This tyre is for a model car of up to 3.5 kg, driven on dusty indoor floors and a 1 in 12 ramp.

It is glued to a rim with a 58 mm seat, 35 mm wide between flanges that are 63.5 mm across. A bought foam ring inside, 31.4 mm wide and 87.4 mm in outer diameter, carries the weight; the tyre isn't inflated. The axle stands 48 mm above the floor, and the gearing counts on that radius. The suspension leaves room for a width of 46 mm, centred on the rim.

Each tyre carries 8.6 N at rest and 70 N in a hard landing. It must grip when driving and cornering, and let dust escape from under it. The foam has to go in through the tyre's open inside. Four per car make 48 a year.

Grip on a smooth floor and a wall that folds easily call for natural rubber. The tread has undercuts all round, so it is pressed in a mould: four segments form the tread, two plates the sidewalls, and the tyre is peeled off its core.

The outside is 96 mm across and 42 mm wide. The casing must be soft enough for the foam to do the carrying. It is 2.9 mm thick at the middle, 2 mm near the shoulders and about 3 mm in the sidewalls. The beads span the 35 mm between the flanges, and the sidewalls bulge out over them to protect the rim.

The tread has five rows of 36 blocks. At the middle they stand 1.4 mm high, low enough not to squirm. Grooves of 2.6 mm between blocks and 1.5 mm between rows give the dust somewhere to go. The blocks are slanted, and neighbouring rows are staggered. A small raised ring runs round each sidewall.

The model, in FreeCAD:

```python
"""Tyre."""

import math
import FreeCAD as App
import Part
from FreeCAD import Vector

TYRE_D, TYRE_W = 96, 42
RIM_SEAT_D = 58
RIM_LIP_D = 63.5
RIM_HALF = 19.5
RIM_LIP_T = 2
TYRE_WALL, TREAD_DEPTH, TREAD_PITCHES, TREAD_GROOVE, TREAD_SLANT = 1.8, 1.4, 36, 2.6, 0.42
TREAD_ROWS = ((4.8, 11.5, 0.5), (13, 22, 0))  # from, to, stagger in pitches; beside the centre row
TREAD_CENTRE, TYRE_CAMBER = 3.3, 1.1
TYRE_RIB = (35, 20.1, 0.8)  # the raised ring on each sidewall: the centre of its section, and its radius
O, X, Z = Vector(0, 0, 0), Vector(1, 0, 0), Vector(0, 0, 1)


def outline(points):
    """A polygon as a face."""
    return Part.Face(Part.makePolygon(points + points[:1]))


def ring_section(half):
    """A face in the XZ plane from the (r, z) points of its upper half."""
    return outline([Vector(r, 0, z) for r, z in half] + [Vector(r, 0, -z) for r, z in half[::-1]])


TYRE_CROWN, TYRE_BEAD = TYRE_D / 2 - TREAD_DEPTH, RIM_HALF - RIM_LIP_T
ROOM_R, ROOM_HALF = TYRE_CROWN - TYRE_CAMBER - TYRE_WALL, TYRE_BEAD - TYRE_WALL  # inside the casing


def tyre_section():
    """The casing from bead to bead."""
    crown, wall, bead = TYRE_CROWN, TYRE_W / 2, TYRE_BEAD
    seat, lip = RIM_SEAT_D / 2, RIM_LIP_D / 2 + 0.1
    shoulder, flank = (crown - TYRE_CAMBER, wall - 5), (crown - 5.5, wall - 0.4)
    flip = lambda p, s: Vector(p[0], 0, s * p[1])
    tread = Part.makePolygon([flip(shoulder, -1), Vector(crown, 0, -TREAD_CENTRE - 0.7),
                              Vector(crown, 0, TREAD_CENTRE + 0.7), flip(shoulder, 1)]).Edges
    inside = Part.makeLine(Vector(seat, 0, bead), Vector(seat, 0, -bead))
    sides = []  # each from shoulder to seat
    for s in (1, -1):
        side = [Part.Arc(*[flip(p, s) for p in arc]).toShape() for arc in (
            (shoulder, (crown - 2.6, wall - 1.9), flank),
            (flank, ((flank[0] + lip) / 2 + 1, wall - 0.1), (lip, wall - 1.5)))]
        side.append(Part.makeLine(flip((lip, wall - 1.5), s), flip((lip, bead), s)))
        side.append(Part.makeLine(flip((lip, bead), s), flip((seat, bead), s)))
        sides.append(side)
    section = Part.Face(Part.Wire(tread + sides[0] + [inside] + sides[1][::-1]))
    ribs = [Part.Face(Part.Wire(Part.Circle(flip(TYRE_RIB, s), Vector(0, -1, 0), TYRE_RIB[2]).toShape()))
            for s in (1, -1)]
    return section.multiFuse(ribs).removeSplitter().Faces[0]


def tyre_room():
    return ring_section([(RIM_SEAT_D / 2 - 2, ROOM_HALF), (RIM_LIP_D / 2 + 1, ROOM_HALF), (RIM_LIP_D / 2 + 4.5, ROOM_HALF + 2), (ROOM_R - 3, ROOM_HALF + 2), (ROOM_R, ROOM_HALF - 2)])


def tread_section():
    top, edge = TYRE_D / 2, TYRE_W / 2 - 0.6
    return ring_section([(top, TREAD_CENTRE + 0.7), (top - 0.5, TREAD_ROWS[0][1] + 0.7), (top - 1.5, edge - 2.5), (top - 3.8, edge), (top - 6.5, edge - 1.2)])


def tyre_body():
    """The tyre with its tread, still solid inside."""
    pitch = math.pi * TYRE_D / TREAD_PITCHES
    half, face = (pitch - TREAD_GROOVE) / 2, TYRE_D / 2 - 9
    slant = lambda z: TREAD_SLANT * (abs(z) - TYRE_W / 4)
    outlines = [outline([Vector(face, slant(z) + s * half, s * z) for s in (1, -1) for z in (-TREAD_CENTRE, 0, TREAD_CENTRE)])]
    for inner, outer, stagger in TREAD_ROWS:
        for s in (1, -1):
            outlines.append(outline([Vector(face, slant(z) + t + stagger * pitch, s * z) for t, z in ((-half, inner), (half, inner), (half, outer), (-half, outer))]))
    tread = tread_section().rotated(O, Z, -30).revolve(O, Z, 60)
    blocks = []
    for profile in outlines:
        blocks += profile.extrude(X * 10).common(tread).Solids
    casing = tyre_section().revolve(O, Z, 360)
    around = [block.rotated(O, Z, i * 360 / TREAD_PITCHES) for i in range(TREAD_PITCHES) for block in blocks]
    return casing.multiFuse(around).removeSplitter()


result = tyre_body().cut(tyre_room().revolve(O, Z, 360)).removeSplitter()
Part.show(result)
```
